A kneeling platform of glass-filled nylon is clamped to a metal post from below. We need the piece on the inside that spreads the clamping force. It lies on the platform's flat floor, over an opening 36 mm long and 28 mm wide; take the opening's centre as datum. The post's end stands in it, 1 mm below the floor, with two M6 threads, 13 mm deep, at 11 mm to either side along the length.

Each screw is drawn to 8 kN. The wearer kneels above on an 18 mm foam cushion that can be cut out underneath, so nothing may stick up or feel sharp. The floor is flat for at least 90 mm both ways. Yearly need: two.

Sixteen kilonewtons on nylon want area, and the opening wants a stiff bridge. A plate of 70 x 50 mm rests on about 2,400 mm² round the opening, so the floor sees 6.7 MPa.

For the thickness I take the worst spread: all the force on the two long sides, 8 kN each, 19.5 mm from the middle. That is 156 N m. With the full countersinks taken off, 43 mm of width remains, and at 8 mm thickness the stress is 340 MPa. 7075-T6 yields near 480. At 6 mm it would reach 600 MPa, so 8 mm it is.

The screws are countersunk and end flush under the cushion, and the corners are rounded to 10 mm. The top edge stands 8 mm above the floor with only 10 mm of foam over it, where a knee can feel a square edge, so it is rounded to 1 mm all the way along. The plate is milled from a block, outline, holes and rounded edge first, then turned over and faced to thickness.

The model, in FreeCAD:

```python
"""Backing plate."""

import FreeCAD as App
import Part
from FreeCAD import Vector

CLEAR = {2: 2.4, 3: 3.4, 4: 4.5, 5: 5.5, 6: 6.6}
BACKING, BACKING_SCREW_X = (70, 50, 8), 11  # lies on the tray's floor, under the cushion
BACKING_SCREWS = [(side * BACKING_SCREW_X, 0) for side in (-1, 1)]


def section(points):
    """The half section of a turned piece, from (diameter, z) pairs."""
    corners = [Vector(d / 2, 0, z) for d, z in points]
    return Part.Face(Part.makePolygon(corners + corners[:1]))


def countersunk(d, deep):
    profile = section([(0, 0), (2.24 * d, 0), (CLEAR[d], (CLEAR[d] - 2.24 * d) / 2), (CLEAR[d], -deep), (0, -deep)])
    return profile.revolve(Vector(0, 0, 0), Vector(0, 0, 1), 360)


length, width, thick = BACKING
plate = Part.makeBox(length, width, thick, Vector(-length / 2, -width / 2, 0))
plate = plate.makeFillet(10, [e for e in plate.Edges if abs(e.CenterOfMass.z - thick / 2) < 0.01])
plate = plate.makeFillet(1, [e for e in plate.Edges if e.CenterOfMass.z > thick - 0.01])  # a knee can feel this edge through the foam
for x, y in BACKING_SCREWS:
    plate = plate.cut(countersunk(6, thick).translated(Vector(x, y, thick)))

result = plate
Part.show(result)
```
